A cutting robot's lower arm stands beside its shoulder and elbow joints and links them. Positions are from the shoulder axis and output face, arm upright.

- Shoulder output: 130 mm spigot, nine M10 on a 100 circle, 8 mm dowel.
- Elbow output: 658 higher, 14 farther outboard; 94 mm spigot, six M8 on a 70 circle, 6 mm dowel. Both are screwed from outboard over 3 mm steel rings, 119 and 86 across, seal on 46 × 2 O-rings, and drain grease on their axes.
- Bending up to 1,500 N m from the drive, and 4,160 N m in a crash into a shoulder stop; low mass matters.
- Two fixed 22 mm stop pins in 28 mm polyurethane sleeves, 186° forward and 104° back of upright, at radii 130 and 126, reach 26 and 48 outboard. Meet them at 156° forward and 44° back, with 32 kN.
- Carry an M16 × 1.5 elbow stop pin 12 forward of and 99 below the elbow axis, seated 30 outboard; 19 kN.
- Two cables, 11 and 8 mm, run inside. Conduit glands: 38 × 66, four M5 at 24 × 52, over rubber cable entries that fill 50 × 30 slots.
- Two hose holders: 20 mm feet, M6.
- An M5 earth screw, and in each hub's rim a 4 mm pin hole for the gauge that sets the joint's zero.
- 200 yearly.

Low mass, a cable way inside and two hubs at different depths point to a hollow aluminium casting, made in sand with a core. Both hubs are faced, drilled and dowelled in one set-up, which keeps the joint axes parallel.

The walls are 6 mm. At the waist the section is about 140 × 72; as a plain box it has a modulus of 85 cm³, so the drive's 1,500 N m gives 18 MPa. A crash into a shoulder stop brings at most 32 kN × 130 mm = 4,160 N m, which gives 49 MPa. Rounded corners and the cable slots raise both, but sand-cast A356-T6 yields at about 165 MPa, so ample strength is left.

Each hub has an open pocket on the outboard side for the output screws, over plates of 22 and 18 mm. Passages join the pockets to the hollow. Two 50 × 30 slots on flat pads let the cables in and out under their glands.

Two cast lugs meet the shoulder pins, overlapping each by 12 mm. A thick boss takes the elbow pin's stud. Posts in the pockets carry the hose holders. The arm bows 40 mm to the rear.

CAD program (CadQuery, mm):

```python
"""Lower arm. x runs forward and z up from the shoulder axis, and y inboard; the shoulder's output face lies at y = -78.
The shoulder stops' angles run from forward toward up."""

import math
import cadquery as cq

LOWER_ARM = 658
PITCH = {3: 0.5, 4: 0.7, 5: 0.8, 6: 1, 8: 1.25, 10: 1.5, 12: 1.75, 16: 1.5, 20: 1.5}
CLEARANCE = {3: 3.4, 4: 4.5, 5: 5.5, 6: 6.6, 8: 9, 10: 11}
HEAD = {3: 5.5, 4: 7, 5: 8.5, 6: 10, 8: 13, 10: 16}
STOCK = 2  # on the machined faces of castings
LEAD = 0.6
CAST_BREAK = 1
HUB_DOWEL = (9, 7)  # lengths of shank and head


class Holes:
    """Like holes in one face, whose z points out of the metal. sink: a counterbore of that diameter, from that height down to the face."""
    def __init__(self, face, spots, d, depth, kind="drilled", sink=None):
        self.face, self.spots, self.d, self.depth, self.kind, self.sink = face, spots, d, depth, kind, sink


class Seat:
    """A round machined recess, whose mouth lies on the face."""
    def __init__(self, face, d, depth, lead=LEAD):
        self.face, self.d, self.depth, self.lead = face, d, depth, lead


class Cycloid:
    """A cycloidal reducer."""
    def __init__(self, output_d, output_pcd, output_screw, output_angles, dowel):
        self.output_d, self.output_pcd, self.output_screw = output_d, output_pcd, output_screw
        self.output_angles, self.dowel = output_angles, dowel


class StopPin:
    """A mild steel pin, which is screwed in up to its collar."""
    def __init__(self, collar, thread, stud):
        self.collar, self.thread, self.stud = collar, thread, stud


def ring(pcd, angles):
    """Places on a bolt circle at those angles."""
    return [(pcd / 2 * math.cos(math.radians(a)), pcd / 2 * math.sin(math.radians(a))) for a in angles]


def corners(u, v):
    return [(u, v), (-u, v), (-u, -v), (u, -v)]


def facing(way, x=0, y=0, z=0):
    """The face at x, y, z that looks that way; u is x on faces along y and z, and y on faces along x."""
    normal = cq.Vector(*(int(way[0] + "1") * (way[1] == a) for a in "XYZ"))
    return cq.Plane((x, y, z), (0, 1, 0) if way[1] == "X" else (1, 0, 0), normal)


def shifted(face, u=0, v=0, by=0):
    """The same face with its origin at u, v and raised by that much."""
    return cq.Plane(face.toWorldCoords((u, v, by)), face.xDir, face.zDir)


def back(face, by=0):
    """The face that lies by behind this one and looks the other way; u stays."""
    return cq.Plane(face.origin - face.zDir * by, face.xDir, face.zDir * -1)


def turned_over(spots):
    return [(u, -v) for u, v in spots]


def zero_hole(joint, angle, radius, height, aside=0, depth=5):
    """A reamed hole in a rim about the joint's axis. It lies parallel to the radius at that angle, so far aside of it."""
    out = math.sqrt(radius ** 2 - aside ** 2)
    turned = joint.rotated((0, 0, angle))
    face = cq.Plane(turned.toWorldCoords((out, aside, height)), turned.yDir, turned.xDir)
    return Holes(face, [(0, 0)], 4, depth, "reamed to the point")


RV60 = Cycloid(130, 100, 10, (-22, 0, 22, 98, 120, 142, 218, 240, 262), 8)
RV25 = Cycloid(94, 70, 8, (-15, 15, 105, 135, 225, 255), 6)
DOWEL_ANGLE = 60
SPIGOT = 3
O_RING, O_CORD, O_GROOVE = 46, 2, (3, 1.6)
J3_STOP_PIN = StopPin(30, 16, 24)
STOP_BOSS = 40
GLAND_SPOTS = corners(12, 26)
GLAND_PAD = (44, 68)


def gland_holes(pad, depth, kind="tapped through"):
    return Holes(pad, GLAND_SPOTS, 5, depth, kind)


J2_FACE = -78
J3_FACE = -92
LOWER_HUB, UPPER_HUB = facing("+Y", y=J2_FACE), facing("+Y", y=J3_FACE, z=LOWER_ARM)


def output_seat(plane, unit, plate):
    """What the link on a cycloidal reducer's output needs; plate: the metal under the screw heads."""
    under = back(plane, plate)
    return dict(
        floor=Seat(shifted(under, by=STOCK + 0.5), unit.output_pcd + HEAD[unit.output_screw] + 4, STOCK + 0.5, 0),
        spigot=Seat(shifted(plane, by=SPIGOT), unit.output_d, SPIGOT),
        holes=Holes(under, turned_over(ring(unit.output_pcd, unit.output_angles)), CLEARANCE[unit.output_screw], plate),
        dowel=Holes(plane, ring(unit.output_pcd, [DOWEL_ANGLE]), unit.dowel, HUB_DOWEL[0], "reamed"),
        grease=Holes(under, [(0, 0)], 8, plate, "tapped through"))


DRAFT = 1.5
J2_STOPS = [(130, -96, 74, -68), (126, 194, 136, -90)]  # radius, angle of the pin, angle of the lug, y of the pin's seat
J2_LUG_GAP = 24  # from a pin's seat to the tip of its lug
ARM_PARTING, ARM_WALL, ARM_FULL = -142, 6, (6, 3.5)
ARM = [(-96, -96, 96, -218, -130), (50, -104, 92, -220, -130), (110, -111, 78, -219, -130), (200, -117, 54, -214, -130), (300, -118, 38, -207, -129),
       (400, -113, 32, -200, -126), (500, -103, 37, -191, -119), (585, -88, 57, -181, -111), (734, -76, 76, -168, -106)]
ARM_ROOM = (128, 536)
ARM_BAYS, BAY_FLOOR = [[(130, -78, 44, 50, 20), (52, -80, 22, 44, 10)], [(130, 35, 48, 48, 20), (60, 65, 20, 42, 9)]], -148
HUBS = [(LOWER_HUB, 88, 22), (UPPER_HUB, 64, 18)]  # face, radius, plate
POCKETS = [((0, 0), 69, (-16, 86), 31, -140), ((0, LOWER_ARM), 57, (-26, 576), 29, -123)]  # round end, nose, y of the nose's floor
POSTS = [((-16, 90), -192), ((-23, 574), -160)]  # place, y of the top
POST_D, PASSAGE_D, POCKET_MOUTH = 20, 34, -225
ARM_SLOTS, ARM_SLOT = [cq.Plane((x, y, z), (0, 0, 1), (0, 1, 0)) for x, y, z in ((-49, -126, 184), (-52, -115, 490))], (50, 30)  # on their pads
ARM_PAD = (66, GLAND_PAD[1], 10)
ARM_GLAND_HOLES = [gland_holes(plane, 12) for plane in ARM_SLOTS]
J2_LUGS = [(r, angle, y - J2_LUG_GAP) for r, _, angle, y in J2_STOPS]  # radius, angle, y of the tip
J2_LUG_SIZES = [(50, 32, 5), (32, 32, 16)]  # length, width, corner; the tall one is a plain block, buttressed away from its pin
J3_PIN = facing("+Y", 12, -108, 559)
J3_PIN_HOLE = Holes(J3_PIN, [(0, 0)], J3_STOP_PIN.thread, J3_STOP_PIN.stud + 1, "tapped", (J3_STOP_PIN.collar + 2, STOCK + 1))
ARM_EARTH_HOLE = Holes(facing("+Y", 2, -116, 470), [(0, 0)], 5, 13, "tapped through")
CLIP_HOLES = [Holes(facing("+Y", -27, y, z), [(-10, 0), (10, 0)], 5, 9, "tapped through") for y, z in ((-129.5, 255), (-123.5, 439))]  # left free for the cell's hose clips
CREASE = [(26, 590), (-40, 420), (-92, 170)]
CROWN_PADS, CROWN_PAD = [(-66, -196, 488), (-60, -216, 190)], (38, 14)
ARM_SEATS = [output_seat(face, unit, plate) for (face, _, plate), unit in zip(HUBS, (RV60, RV25))]
POST_HOLES = [Holes(facing("-Y", x, y, z), [(0, 0)], 6, 14, "tapped", (POST_D + 2, 3)) for (x, z), y in POSTS]
CROWN_HOLES = [Holes(facing("-Y", *pad), [(-11, 0), (11, 0)], 5, 14, "tapped through") for pad in CROWN_PADS]
ARM_ZEROS = [zero_hole(LOWER_HUB, 0, HUBS[0][1], -5, -15, 6), zero_hole(UPPER_HUB, 180, HUBS[1][1], -5, 11, 6)]


def spin(points, plane):
    """Revolves an outline of (radius, height) about the plane's z axis."""
    half = cq.Workplane(cq.Plane(plane.origin, plane.xDir, plane.yDir * -1))
    return half.polyline(points).close().revolve(360, (0, 0, 0), (0, 1, 0))


def rod(d, start, end, plane, bore=0):
    return spin([(bore / 2, start), (d / 2, start), (d / 2, end), (bore / 2, end)], plane)


def cone(d, taper, start, end, plane):
    """A cast boss of diameter d at its end, which grows by the draft toward its start."""
    return spin([(0, start), (d / 2 + abs(end - start) * math.tan(math.radians(taper)), start), (d / 2, end), (0, end)], plane)


def eased(points, *rims):
    """An outline whose corners of those numbers have the chamfer of a cast rim."""
    def ends(k):
        corner = cq.Vector(*points[k])
        return [(corner + (cq.Vector(*points[k + s]) - corner).normalized() * CAST_BREAK).toTuple()[:2] for s in (-1, 1)]
    return [end for k, point in enumerate(points) for end in (ends(k) if k in rims else [point])]


def oblong(w, h, r, plane):
    """The outline of a rectangle with round corners, or of a slot or circle where they meet."""
    sheet = cq.Workplane(plane)
    if min(w, h) - 2 * r < 0.001:
        return (sheet.circle(w / 2) if w == h else sheet.slot2D(w, h)).val()
    outline = sheet.rect(w, h).val()
    return outline.fillet2D(r, outline.Vertices())


def cast_pad(w, h, r, plane, depth, taper):
    """A pad whose top lies on the plane, and which grows by the draft toward its root."""
    grow = depth * math.tan(math.radians(taper))
    return cq.Solid.makeLoft([oblong(w, h, r, plane), oblong(w + 2 * grow, h + 2 * grow, r + grow, shifted(plane, by=-depth))])


def hole_section(holes):
    """Half of a hole's section. Blind holes are drilled deeper than their thread or fit, and end in the drill's point."""
    r, depth = holes.d / 2, holes.depth
    top = [(0, holes.sink[1]), (holes.sink[0] / 2, holes.sink[1]), (holes.sink[0] / 2, 0), (r, 0)] if holes.sink else [(0, 1), (r, 1)]
    if holes.kind == "tapped":
        core, floor = r - PITCH[holes.d] / 2, depth + 2 * PITCH[holes.d]
        return top + [(r, -depth), (core, -depth), (core, -floor), (0, -floor - 0.36 * core)]
    if holes.kind == "reamed":
        return top + [(r, -depth), (r - 0.1, -depth), (r - 0.1, -depth - 1), (0, -depth - 1 - 0.36 * (r - 0.1))]
    if holes.kind == "reamed to the point":
        return top + [(r, -depth), (r - 0.1, -depth), (0, -depth - 0.6 * (r - 0.1))]
    return top + [(r, -depth - 0.01), (0, -depth - 0.01)]


def drill(body, groups):
    """Cuts groups of holes into the body."""
    cutters = [spin(hole_section(holes), shifted(holes.face, u, v)).val() for holes in groups for u, v in holes.spots]
    return body.cut(cq.Workplane().newObject(cutters))


def bore(body, seats):
    for seat in seats:
        r = seat.d / 2
        mouth = [(r + seat.lead, 0.01), (r + seat.lead, 0), (r, -seat.lead)] if seat.lead else [(r, 0.01)]
        body = body.cut(spin([(0, 0.01), *mouth, (r, -seat.depth), (0, -seat.depth)], seat.face))
    return body


def machine(body, features):
    body = bore(body, [f for f in features if isinstance(f, Seat)])
    return drill(body, [f for f in features if isinstance(f, Holes)])


def o_ring_groove(plane):
    middle = O_RING + O_CORD
    return rod(middle + O_GROOVE[0], -O_GROOVE[1], 0.5, plane, middle - O_GROOVE[0])


def section(x, y0, y1, z0, z1, n, mid, slope, count):
    """The outline across x: y0 to y1 wide at the parting mid, z0 to z1 high. n: how full it is above and below; both halves lean in by slope."""
    y, half, edges = (y0 + y1) / 2, (y1 - y0) / 2, []
    for high, power in zip((z1 - mid, z0 - mid), n):
        lean = min(slope * abs(high), 0.6 * half)
        turns = [k * math.pi / 400 for k in range(401)]
        rise = [abs(math.sin(t)) ** (2 / power) if 0 < k < 400 else 0 for k, t in enumerate(turns)]
        fine = [cq.Vector(x, y + (half - lean * r) * math.copysign(abs(math.cos(t)) ** (2 / power), math.cos(t)) * (k != 200), mid + high * r)
                for k, (t, r) in enumerate(zip(turns, rise))]
        run = [0]
        for a, b in zip(fine, fine[1:]):
            run.append(run[-1] + (b - a).Length)
        points = [fine[0]]
        for k in range(1, count):
            s = run[-1] * k / count
            i = sum(length <= s for length in run) - 1
            points.append(fine[i] + (fine[i + 1] - fine[i]) * ((s - run[i]) / (run[i + 1] - run[i])))
        points.append(fine[-1])
        ways = [cq.Vector(0, -lean, way * high).normalized() * (run[-1] / count) for way in (1, -1)]
        edges.append(cq.Edge.makeSpline(points, tangents=ways, parameters=[float(k) for k in range(count + 1)], scale=False))
    return cq.Wire.assembleEdges(edges)


def hub_end(row, depth, mid):
    """Rows that close a link's end like a hub about z."""
    x, y0, y1, z0, z1, above, below = row
    y, rows = (y0 + y1) / 2, []
    for f in (0.12, 0.2, 0.3, 0.4, 0.5, 0.6, 0.7, 0.8, 0.87, 0.93, 0.97, 0.99, 1):
        out = math.sqrt(1 - f * f)
        up, down = ((1 - out ** n) ** (1 / n) for n in (above, below))
        rows.append((x + depth * (1 - out), y + (y0 - y) * f, y + (y1 - y) * f, mid + (z0 - mid) * down, mid + (z1 - mid) * up, 2 + (above - 2) * f, 2 + (below - 2) * f))
    return rows


def even(rows, step):
    """Rows at even steps, on curves that pass through the given ones and never overshoot them."""
    steps = [math.hypot(b[0] - a[0], max(abs(v - u) for u, v in zip(a[1:5], b[1:5]))) for a, b in zip(rows, rows[1:])]
    rates = [[(v - u) / h for u, v in zip(a, b)] for a, b, h in zip(rows, rows[1:], steps)]
    slopes = [rates[0], *([2 * p * q / (p + q) if p * q > 0 else 0 for p, q in zip(a, b)] for a, b in zip(rates, rates[1:])), rates[-1]]
    out, count = [], max(round(sum(steps) / step), 8)
    for i in range(count):
        s, k = i * sum(steps) / (count - 1), 0
        while k < len(steps) - 1 and s > steps[k]:
            s, k = s - steps[k], k + 1
        t, h = s / steps[k], steps[k]
        out.append(tuple((1 + 2 * t) * (1 - t) ** 2 * a + t * (1 - t) ** 2 * h * p + t * t * (3 - 2 * t) * b + t * t * (t - 1) * h * q
                         for a, b, p, q in zip(rows[k], rows[k + 1], slopes[k], slopes[k + 1])))
    return out


def flowing(rows, at, wall=0.0, mid=0.0, hubs=None, between=None, count=12, step=18):
    """A smooth solid along the plane's x through rows (x, y0, y1, z0, z1, n above, n below), with draft from the parting z = mid.
    wall: the room inside instead; hubs: radii that close the two ends; between: only that stretch of x."""
    if hubs:
        rows = hub_end(rows[0], hubs[0], mid) + rows[1:-1] + hub_end(rows[-1], -hubs[1], mid)[::-1]
    if between:
        fine = even(rows, 1)
        inside = [r for r in fine if between[0] <= r[0] <= between[1]]
        rows = [(between[0], *inside[0][1:]), *inside[step:-step // 2:step], (between[1], *inside[-1][1:])]
    rows = even(rows, step)
    near = [(rows[max(k - 1, 0)], rows[min(k + 1, len(rows) - 1)]) for k in range(len(rows))]
    steep = [[min(math.hypot(1, (b[i] - a[i]) / (b[0] - a[0])), 4) for i in range(1, 5)] for a, b in near]
    rows = [(r[0], *(r[i + 1] + wall * s[i] * (-1) ** i for i in range(4)), r[5:]) for r, s in zip(rows, steep)]
    place = cq.Location(at)
    return cq.Solid.makeLoft([section(*r, mid, math.tan(math.radians(DRAFT)) * max(s[:2]), count).moved(place) for r, s in zip(rows, steep)])


UPRIGHT = cq.Plane((0, 0, 0), (0, 0, 1), (0, 1, 0))  # rows along z, with x across and y deep
ARM_ROWS = [(*row, *ARM_FULL) for row in ARM]


def arm_body(wall=0.0, between=None):
    return flowing(ARM_ROWS, UPRIGHT, wall, ARM_PARTING, (96, 76), between)


def teardrop(pocket, y, grow=0):
    (x0, z0), r0, (x1, z1), r1, _ = pocket
    way = math.atan2(z1 - z0, x1 - x0)
    lean = math.acos((r0 - r1) / math.hypot(x1 - x0, z1 - z0))
    r0, r1 = r0 + grow, r1 + grow

    def a(angle):
        return x0 + r0 * math.cos(angle), z0 + r0 * math.sin(angle)

    def b(angle):
        return x1 + r1 * math.cos(angle), z1 + r1 * math.sin(angle)

    left, right = way + lean, way - lean
    return (
        cq.Workplane(facing("-Y", y=y))
        .moveTo(*a(left))
        .threePointArc(a(way + math.pi), a(right))
        .lineTo(*b(right))
        .threePointArc(b(way), b(left))
        .close()
        .val()
    )


def crease_relief():
    """A raised line of width 4 along the crease, which stands 1.5 proud of the crown."""
    arc = cq.Edge.makeThreePointArc(*(cq.Vector(*p) for p in CREASE))
    centre, radius = arc.arcCenter(), arc.radius()
    inner, outer = ([(centre + (cq.Vector(*p) - centre).normalized() * r).toTuple()[:2] for p in CREASE] for r in (radius - 2, radius + 2))
    return (
        cq.Workplane(facing("-Y", y=ARM_PARTING - 22))
        .moveTo(*inner[0])
        .threePointArc(inner[1], inner[2])
        .lineTo(*outer[2])
        .threePointArc(outer[1], outer[0])
        .close()
        .extrude(70)
        .intersect(arm_body(-1.5, (140, 620)))
    )


def lower_arm_skin():
    skin = cq.Workplane(obj=arm_body()).union(crease_relief())
    for pad in CROWN_PADS:
        skin = skin.union(cast_pad(*CROWN_PAD, 7, facing("-Y", *pad), 16, 8))
    for face, radius, _ in HUBS:
        root = ARM_PARTING - face.origin.y + 1
        skin = skin.union(spin(eased([(0, root), (radius + (SPIGOT - root) * math.tan(math.radians(DRAFT)), root), (radius, SPIGOT), (0, SPIGOT)], 2), face))
    for (radius, angle, tip), (length, width, corner) in zip(J2_LUGS, J2_LUG_SIZES):
        (x, z), = ring(2 * radius, [angle])
        top = cq.Plane((x, tip, z), (-z, 0, x), (0, 1, 0))
        skin = skin.union(cast_pad(length, width, corner, shifted(top, (length - width) / 2), tip - ARM_PARTING, 3))
    skin = skin.union(cone(STOP_BOSS - 4, 3, ARM_PARTING - J3_PIN.origin.y, STOCK, J3_PIN))
    for plane in ARM_SLOTS:
        skin = skin.union(cast_pad(*ARM_PAD, plane, 9, 8))
    return skin.union(cone(14, 5, -12, 0, ARM_EARTH_HOLE.face))


def lower_arm_room():
    room = cq.Workplane(obj=arm_body(ARM_WALL, ARM_ROOM))
    for bay in ARM_BAYS:
        room = room.union(cq.Solid.makeLoft([oblong(width, depth, corner, facing("+Z", x, BAY_FLOOR - depth / 2, z)) for z, x, width, depth, corner in bay]))
    for pocket, (face, _, plate), end, ((x, z), top) in zip(POCKETS, HUBS, ARM_ROOM, POSTS):
        way = math.copysign(1, end - z)
        hollow = (
            cq.Workplane(obj=cq.Solid.makeLoft([teardrop(pocket, pocket[4], -2), teardrop(pocket, POCKET_MOUTH, 0.5)]))
            .union(cone(2 * pocket[1] - 8, 2, pocket[4] - face.origin.y - 1, -plate - 2, face))
            .cut(cone(POST_D, 3, -pocket[4] - 1, -top + 2, facing("-Y", x, 0, z)))
            .union(rod(PASSAGE_D, z + way * 16, end + way * 6, facing("+Z", pocket[2][0] - 4, pocket[4] - 22)))
        )
        room = room.union(hollow)
    for plane in ARM_SLOTS:
        room = room.union(cq.Workplane(shifted(plane, by=-4)).slot2D(*ARM_SLOT).extrude(16, both=True))
    return room


def make_lower_arm():
    arm = lower_arm_skin().cut(lower_arm_room())
    arm = machine(arm, [*ARM_SEATS[0].values(), *ARM_SEATS[1].values(), *POST_HOLES, *CROWN_HOLES, *CLIP_HOLES, *ARM_GLAND_HOLES, J3_PIN_HOLE, ARM_EARTH_HOLE, *ARM_ZEROS])
    for face, _, _ in HUBS:
        arm = arm.cut(o_ring_groove(face))
    return arm


result = make_lower_arm()
```
